Five contacts, four of them at mains voltage, end at y 21.5 in a connector body that is open at the rear. This part closes it against a 12 mm finger, keeps 5 mm of surface between mains metal and the outside at the rear and left, lets warm air out, and passes 1,650 N from a flat press tool to the roof above the contacts (x −21.7 to 8.78, 7.62 apart). With x from the body's middle, y from its front and z from the board, the roof is at z 11.2, the left side at x −26.05 with a foot up to y 18.4 and, behind y 18.1, a 1 mm bevel along the roof's edge, and the rear at y 21.6; the area right of x 13.5 stays free. Midway between contacts are four rear slots, 1.6 x 8.0 at z 5, and four roof pockets, 2.8 wide and 0.6 deep, from y 9.3 to 10.9; 200,000 a year go on from behind without tools, below z 15 and within y 32.

The press force and the air want the same material, so I divide the slab: solid over each contact, with a vent in each space between. The slab is 2.1 mm thick, with its flat top at z = 13.3.

Behind it a cap with a 1.3 mm rear wall reaches y = 27.4, 5.9 mm past the contacts. A skirt laps the body's left side by 3.2 mm; without it, the surface path there would be under 3 mm.

Four fins, 1.45 mm thick, enter the rear slots with about 0.1 mm a side. Four sloped hooks, 0.45 mm deep, drop into the roof pockets. The vents also let the slab bend as the hooks ride up.

It is injection moulded in PA6-GF30 V0, in two halves that part at a seam across the top. They meet there on the plain flat top, with no groove along the seam. Neither half could release even one 0.2 mm wide and 0.12 mm deep: the top is level on both sides of it, so the steel that forms it would drag through the plastic. The steel blade that forms each vent also forms its hook's catch face, so the vents' floors and sides lean 3°. Inside corners have a 0.7 mm radius.

The part in CadQuery (millimetres):

```python
"""Cover."""

from math import radians, tan
import cadquery as cq

PITCH = 2.54
POWER_PITCH = 3 * PITCH
DRAFT, SHUT_OFF = 0.5, 3  # on plastic, and where the mould's steel shuts on steel
POWER_X = [-21.7 + i * POWER_PITCH for i in range(5)]
BETWEEN_X = [x + POWER_PITCH / 2 for x in POWER_X]
LENGTH = 66.6
FLANGE_Y = 10.5
BLOCK_Y = 21.6
ROOF_Z = 11.2
FOOT_Y = 18.4
REAR_CORING_Z = 5.0
CATCH_Y = (9.3, 10.9)
COVER_X, COVER_W, COVER_TOP = -5.95, 38.3, 13.3
COVER_FRONT, COVER_REAR, SEAM_STEP = 9.0, 27.4, 0.12  # the slab's sides step in at the seam; the top runs flat across it
PANEL_W, PANEL_D, PANEL_LEDGE = 22.6, 0.1, 0.3  # sunk in the slab's front edge
COVER_WALL, COVER_R = 1.3, 0.7  # wall and inside radius
HOLLOW_X, HOLLOW_W = -7.1, 38.2  # the room in the cap at the skirt's front edge
SKIRT_X, SKIRT_Z, SKIRT_ANGLE = -28.3, 11.1, 29  # laps the housing's left side up to the foot
FIN, FIN_Y, FIN_LEAD = (1.45, 7.95), 15.0, 0.7
HOOK_W, HOOK_H, HOOK_LAND, HOOK_Y = 2.4, 0.45, 0.2, (CATCH_Y[0] + 0.1, CATCH_Y[1] - 0.1)
VENT_W, VENT_FLOOR, VENT_ROOF = 4.3, 9.85, 12.1  # width and floor at the rear face, roof at the hook


def across(y):
    """The workplane at depth y; it faces the front, and its axes are x and z."""
    return cq.Workplane("XZ", origin=(0, y, 0))


def drafted(section, start, end, angle=DRAFT):
    """An (x, z) section extruded from depth start to depth end, narrowing by the angle."""
    prism = across(start).placeSketch(section).extrude(abs(end - start), taper=angle)
    if end > start:
        prism = prism.mirror("XZ", (0, start, 0))
    return prism


def standing(places, width, height):
    """A section of rectangles with the middle of their floors at the places (x, z)."""
    return cq.Sketch().push([(x, z + height / 2) for x, z in places]).rect(width, height)


def roof_z(y):
    """Top of the housing's power block, which falls with its draft; the cover lies on it."""
    return ROOF_Z - (y - FLANGE_Y) * tan(radians(DRAFT))


def channels(places, width, roof, mouth, end):
    """Rooms with their floors at the places (x, z), from depth mouth to depth end, where they rise to roof.
    Floors and sides lean by the shut-off angle, roofs by plain draft."""
    rooms = drafted(standing(places, width, COVER_TOP + 1), mouth, end, SHUT_OFF)
    return rooms.cut(drafted(standing([(0, roof)], LENGTH, COVER_TOP), end, mouth))


def cover_hollow():
    """The room inside the cover's skirt and rear cap, with round corners, open to the front and underneath."""
    rear = COVER_REAR - COVER_WALL
    return (
        channels([(HOLLOW_X, -1)], HOLLOW_W, roof_z(rear), FOOT_Y, rear)
        .edges()
        .filter(lambda e: e.Center().y > BLOCK_Y and e.Center().z > 0)
        .fillet(COVER_R)
    )


def cover_vents():
    """A channel from the rear to each hook, between the contacts: it lets the slab bend and warm air out."""
    return (
        channels([(x, VENT_FLOOR) for x in BETWEEN_X[:-1]], VENT_W, VENT_ROOF, COVER_REAR, HOOK_Y[1])
        .edges(">>Z[-2]")
        .fillet(COVER_R)
    )


# Rear cap and skirt; the slab, solid over each contact; one flat top, with no groove at the seam; the panel in its front edge
cover = drafted(standing([(COVER_X, 0)], COVER_W, COVER_TOP + 1), BLOCK_Y, COVER_REAR)
inner = COVER_X - COVER_W / 2 + 0.3
skirt = cq.Sketch().polygon([
    (SKIRT_X, 0),
    (inner, 0),
    (inner, SKIRT_Z + (inner - SKIRT_X) * tan(radians(SKIRT_ANGLE))),
    (SKIRT_X, SKIRT_Z),
    (SKIRT_X, 0),
])
for y in (FOOT_Y, COVER_REAR):
    cover = cover.union(drafted(skirt, BLOCK_Y, y))
cover = cover.cut(cover_hollow())
slab = standing([(COVER_X, roof_z(BLOCK_Y))], COVER_W - 2 * SEAM_STEP, COVER_TOP + 1 - ROOF_Z)
cover = cover.union(drafted(slab, BLOCK_Y, COVER_FRONT))
cover = cover.cut(
    cq.Workplane("XY", origin=(COVER_X, BLOCK_Y, COVER_TOP)).rect(LENGTH, LENGTH).extrude(COVER_TOP)
)
cover = cover.cut(
    cq.Workplane("XY", origin=(COVER_X, COVER_FRONT, 0))
    .box(PANEL_W, PANEL_D, COVER_TOP, centered=(True, False, False))
)
cover = cover.cut(
    cq.Workplane("XY", origin=(COVER_X, COVER_FRONT, COVER_TOP - PANEL_LEDGE))
    .box(PANEL_W, PANEL_D + PANEL_LEDGE, PANEL_LEDGE, centered=(True, False, False))
)
cover = cover.cut(cover_vents())

# Fins that plug in between the power contacts, with a lead-in at the tip and round roots
fins = cq.Sketch().push([(x, REAR_CORING_Z) for x in BETWEEN_X[:-1]]).rect(*FIN)
cover = cover.union(drafted(fins, COVER_REAR - COVER_WALL, FIN_Y))
cover = cover.edges("|X").filter(lambda e: abs(e.Center().y - FIN_Y) < 0.01).chamfer(FIN_LEAD)
cover = cover.edges("|Z").filter(lambda e: abs(e.Length() - FIN[1]) < 0.01).fillet(COVER_R)

# Hooks that drop into the roof's pockets
(front, rear), root, tip = HOOK_Y, ROOF_Z + 0.1, ROOF_Z - HOOK_H
for x in BETWEEN_X[:-1]:
    cover = cover.union(
        cq.Workplane("YZ", origin=(x, 0, 0))
        .polyline([(front, root), (rear - HOOK_LAND, tip), (rear, tip), (rear, root)])
        .close()
        .extrude(HOOK_W / 2, both=True)
    )

result = cover
```
